We need a holder for the sensor that steers a floor robot along magnetic tape. The datum is the top face of the 6 mm chassis plate, at the sensor's middle. The sensor is 160 long across the robot, 20 wide, 25 high and weighs 150 g. Its top carries two M4 threads, 8 deep, 60 either side of the middle. Its underside must hang 1 mm below the datum, in a window of the plate that is 166 wide and reaches 14 ahead of the sensor's middle and 102 behind it. The plate has two M3 threads, 101 either side of the middle. The sensor's cable leaves from its rear face.

Nothing near the sensor may distort the tape's field. The only load is the sensor's weight, with the shake of a hard floor. We build 150 a year.

The sensor has to hang through the window from its top threads, at a fixed height, with no magnetic material around it. A bridge over the window does that. I make it from 2 mm aluminium 5052-H32, cut by laser and given four bends; steel would draw the tape's field.

The underside of the bridge is 24 above the plate, so a 25 high sensor ends 1 below the plate's top face. The legs are 166 apart inside, which leaves 3 at each end of the sensor and stands them at the window's edge. The feet run out to 110 on each side and take the M3 screws at 101 through 3.4 holes. Two 4.5 holes at 60 take the sensor's screws from above. All four screws must be stainless steel A4, which is barely magnetic; ordinary steel ones would bring back, right at the sensor, what the aluminium keeps away.

The strip is 20 wide, the same as the sensor. Front and rear stay open, so the cable leaves freely.

The model, in CadQuery:

```python
"""Track bracket. Aluminium, so that it doesn't bend the tape's field."""

import cadquery as cq

HEM_Z = 25
TRACK_SENSOR = (160, 20, 25)
TRACK_Z = 24
TRACK_SCREW_X = 60
TRACK_FOOT_X = 101
THIN_T = 2
CLEAR = {3: 3.4, 4: 4.5, 5: 5.5, 6: 6.6, 8: 9}


def hat(inside, height, feet, t, width):
    """A bridge with two feet on z = 0, folded with an inside radius of one thickness."""
    half = (
        cq.Workplane("XZ")
        .moveTo(0, height + t)
        .hLineTo(inside - t)
        .tangentArcPoint((2 * t, -2 * t))
        .vLineTo(2 * t)
        .tangentArcPoint((t, -t))
        .hLineTo(feet)
        .vLineTo(0)
        .hLineTo(inside + 2 * t)
        .tangentArcPoint((-2 * t, 2 * t))
        .vLineTo(height - t)
        .tangentArcPoint((-t, t))
        .hLineTo(0)
        .close()
        .extrude(width / 2, both=True)
    )
    return half.mirror("YZ", union=True)


height = TRACK_Z + TRACK_SENSOR[2] - HEM_Z
bracket = hat(TRACK_SENSOR[0] / 2 + 3, height, TRACK_FOOT_X + 9, THIN_T, TRACK_SENSOR[1])
for x, d in ((TRACK_FOOT_X, 3), (TRACK_SCREW_X, 4)):
    bracket = (
        bracket.copyWorkplane(cq.Workplane("XY", origin=(0, 0, height + THIN_T)))
        .rarray(2 * x, 1, 2, 1)
        .hole(CLEAR[d])
    )

result = bracket
```
